This housing is the plug end of an inline 1000 V solar fuse holder. It carries a live contact and latches into the next cable's receptacle. Datum: the shoulder facing the holder's barrel, plus towards the nose.

- Mating face at +12.2. Nose 8 mm, 22.5 long; land 9.2x4.5 at its root, with a 7x1.5 O-ring sealing in a 9.7 mouth.
- Receptacle: arm channels 6 to 8 off axis, 4.8 wide; catch edges 6.9 deep.
- Barrel: end face at -1.6, M16x1 thread from -2.4 to -8.1, 14.8 bore to a stop at -13.1. A 15x2 O-ring seals at the shoulder.
- Contact, entering from the barrel: 12.5 cup from -10.5 to -0.35, 7.35 hub to +2.2, 4.5 neck to +4.4, 5.4 stem to +30.2. Hold it against 20 N.
- A 6.3x3.7 insulating guide closes the tip, flush.
- Latches hold 50 N and release by hand.
- Contact up to 110 °C; 200,000 a year.

The housing must insulate, spring and seal, so it is moulded in flame-retardant polycarbonate. The mould parts through both arms, and the barbs need no slides.

Each arm is 1.1 mm thick at its root. Its barb reaches 8.75 mm off axis and bends in 0.75 to pass the channel: 1.5 × 1.1 × 0.75 / 7.1² = 2.5 % strain, fit for occasional mating. Square backs take the pull.

Two catches, 0.9 mm thick, stand free in wells and snap 0.4 deep into the contact's neck. A core through the open nose forms their holding faces. The guide is welded in later, against a step 2.4 mm inside the tip.

The spigot ends in a plain 14.6 mm shroud that covers the cup by 2.6 mm. It meets the barrel's stop and leaves the 2 mm ring 1.6 mm of room.

The nose groove is 7.5 mm across. That squeezes its ring by 25 % and leaves a wall of 0.96 mm, with the brass stem close behind it.

CAD program (build123d, mm):

```python
"""Plug housing."""

from math import radians, tan
from build123d import *

draft = 0.5
slope = tan(radians(draft))
thread_d = 16
thread_l = 6.5
stop_at = 11.5
seal_gap = 1.6
neck_d = 15.2
groove_d = 7.5
groove_w = 2.1
groove_r = 0.4
groove_at = 2.5
body_d, flats, flange_l = 19, 11, 0.8
boss_d, boss_from, boss_to = 14.5, 5.4, 9.6
sleeve_d, sleeve_from = 12, 12
spigot_l, thread_end = seal_gap + stop_at, seal_gap + thread_l - 0.3
shroud_d = 14.6  # covers the cup's fingers and pilots the thread
web = 1.6  # between the front and back pockets
cup_room_d, cup_room_to = 12.6, 0.6
seat_d, seat_to, stem_bore = 7.5, 2.2, 5.5  # take the contact's hub and stem
catch_tip, catch_at, catch_root = 2.5, 4.2, 10.8
catch_bore, catch_w, catch_t = 4.6, 3, 0.9
well_d, well_pitch = 5.6, 4.8
plug_l, nose_l = 12.2, 22.5
nose_d, land_d, land_l = 8, 9.2, 4.5
guide_d = 6.3
guide_l = 3.7
weld_l, weld_lead = 1, 0.3  # shear joint, drawn unmelted: the guide's chamfer meets a step, and it sinks into the narrower bore
pad_from, pad_l, pad_w, pad_h = 3, 5.8, 2, 0.2  # raised pad on one side
arm_x, arm_t, arm_l, arm_splay = 7.6, 1.1, 9.7, 0.4
arm_w, arm_tip_w = 4.4, 3.2
hook_at, hook_x = 7.3, 8.75
plug_pocket = [(5.7, 4.5), (6.9, 3), (7.45, 3), (7.45, 10.7), (5.7, 10.7)]  # a land at its outer edge


def turned(*points):
    """A body of revolution about z, from (diameter, z) along its outline."""
    with BuildPart() as body:
        with BuildSketch(Plane.XZ):
            Polygon((0, points[0][1]), *[(d / 2, z) for d, z in points], (0, points[-1][1]), align=None)
        revolve()
    return body.part


def widened(d, length):
    return d + 2 * slope * length


def four_times(tool):
    """A pocket at the left and right, front and back."""
    pair = [tool, tool.mirror(Plane.YZ)]
    return pair + [side.mirror(Plane.XZ) for side in pair]


def pocket(outline):
    with BuildPart() as tool:
        with BuildSketch(Plane.XZ.offset(boss_d / 2)) as mouth:
            Polygon(*outline, align=None)
            fillet(mouth.vertices(), 0.3)
        extrude(amount=(web - boss_d) / 2, taper=draft)
    return tool.part


def housing(length, pockets):
    """Flattened body with its pockets, boss, ring neck, threaded spigot and shroud."""
    with BuildPart() as cheeks:
        with Locations((0, 0, flange_l)), GridLocations(0, body_d + flats, 1, 2):
            Box(body_d, body_d, length, align=(Align.CENTER, Align.CENTER, Align.MIN))
        add(turned((body_d + 0.2, flange_l), (boss_d, boss_from), (boss_d, boss_to), (sleeve_d, sleeve_from),
                   (sleeve_d, length + flange_l)), mode=Mode.SUBTRACT)
    with BuildPart() as body:
        add(turned((shroud_d, -spigot_l), (shroud_d + 0.1, -thread_end), (thread_d, 0.5 - thread_end), (thread_d, -seal_gap - 0.6),
                   (neck_d, -seal_gap - 0.2), (neck_d, 0), (body_d, 0), (body_d, length)))
        add(cheeks.part, mode=Mode.SUBTRACT)
        fillet(body.edges().group_by(Axis.Z)[-1].filter_by(GeomType.CIRCLE).group_by(SortBy.RADIUS)[-1], 0.3)
        for outline in pockets:
            add(four_times(pocket(outline)), mode=Mode.SUBTRACT)
    return body.part


def contact_room():
    """Room for the cup and the hub, and the wells round the two catches."""
    catch_d, catch_l = stem_bore + 2 * catch_t, catch_root - catch_tip
    well = turned((widened(well_d, catch_root), 0), (well_d, catch_root))
    with BuildPart() as catches:
        with BuildSketch(Plane.XY.offset(catch_tip)):
            Rectangle(catch_w, cup_room_d)
        extrude(amount=catch_l, taper=-draft)
        add(turned((catch_d, catch_tip), (widened(catch_d, catch_l), catch_root)), mode=Mode.INTERSECT)
        add(turned((stem_bore + 0.1, catch_tip), (catch_bore, catch_at - 0.5), (catch_bore, catch_at)), mode=Mode.SUBTRACT)
    with BuildPart() as room:
        add(turned((widened(cup_room_d, spigot_l + cup_room_to), -spigot_l), (cup_room_d, cup_room_to), (seat_d + 0.4, cup_room_to),
                   (seat_d, cup_room_to + 0.2), (seat_d, seat_to), (stem_bore + 0.2, seat_to), (stem_bore, catch_at)))
        with GridLocations(0, well_pitch, 1, 2):
            add(well)
        add(catches.part, mode=Mode.SUBTRACT)
    return room.part


def socket_room():
    """The bore lies close round the stem, so that the brass backs the nose at its groove."""
    tip = plug_l + nose_l
    step = tip - guide_l + weld_lead + weld_l
    return turned((stem_bore, catch_at), (stem_bore, catch_root), (widened(stem_bore, step - catch_root), step),
                  (widened(guide_d, step - tip), step), (guide_d, tip))


def latch_arm():
    """It narrows at its tip, so that it finds the mate's channel."""
    root, hook, end, out = plug_l - 0.1, plug_l + hook_at, plug_l + arm_l, arm_x + arm_splay
    with BuildPart() as arm:
        with BuildSketch(Plane.XZ) as side:
            Polygon((arm_x - arm_t - 0.3, root), (arm_x + 0.3, root), (arm_x, plug_l + 0.2), (out, hook), (hook_x, hook - 0.1),
                    (hook_x, hook + 0.7), (out - 0.1, end), (out - 0.6, end), (out - 0.95, hook),
                    (arm_x - arm_t, plug_l + 0.2), align=None)
            fillet(side.vertices().group_by(Axis.Y)[1], 0.5)
            fillet(side.vertices().group_by(Axis.Y)[-1], 0.2)
        extrude(amount=arm_w / 2, both=True)
        chamfer(arm.edges().sort_by(SortBy.LENGTH)[-4:], 0.2)
        with BuildSketch(Plane.YZ):
            Polygon((arm_w / 2, hook + 0.7), (arm_w / 2, end), (arm_tip_w / 2, end), align=None)
            mirror(about=Plane.YZ)
        extrude(amount=body_d, mode=Mode.SUBTRACT)
    return arm.part


groove, land, tip = plug_l + groove_at, plug_l + land_l, plug_l + nose_l
arm = latch_arm()
with BuildPart() as plug:
    add(housing(plug_l, [plug_pocket]))
    with BuildSketch(Plane.YZ):  # draft on the front face
        Polygon((0, plug_l), (flats, plug_l - flats * slope), (flats, tip), (0, tip), align=None)
        mirror(about=Plane.YZ)
    extrude(amount=body_d, both=True, mode=Mode.SUBTRACT)
    add(turned((land_d, plug_l - 0.1), (land_d, land), (nose_d, land), (nose_d, tip)))
    rims = plug.edges().filter_by(GeomType.CIRCLE).group_by(Axis.Z)
    fillet(rims[-2].sort_by(SortBy.RADIUS)[-1], 0.5)
    fillet(plug.edges().sort_by(Axis.Z)[-1], 0.3)
    with BuildSketch(Plane.XZ), Locations((land_d / 2, groove)):
        RectangleRounded(land_d - groove_d, groove_w, groove_r)
    revolve(mode=Mode.SUBTRACT)
    with PolarLocations(0, 2):
        add(arm)
    with Locations((-body_d / 2, 0, pad_from + pad_l / 2)):
        Box(2 * pad_h, pad_w, pad_l)
    add([contact_room(), socket_room()], mode=Mode.SUBTRACT)

result = plug.part
```
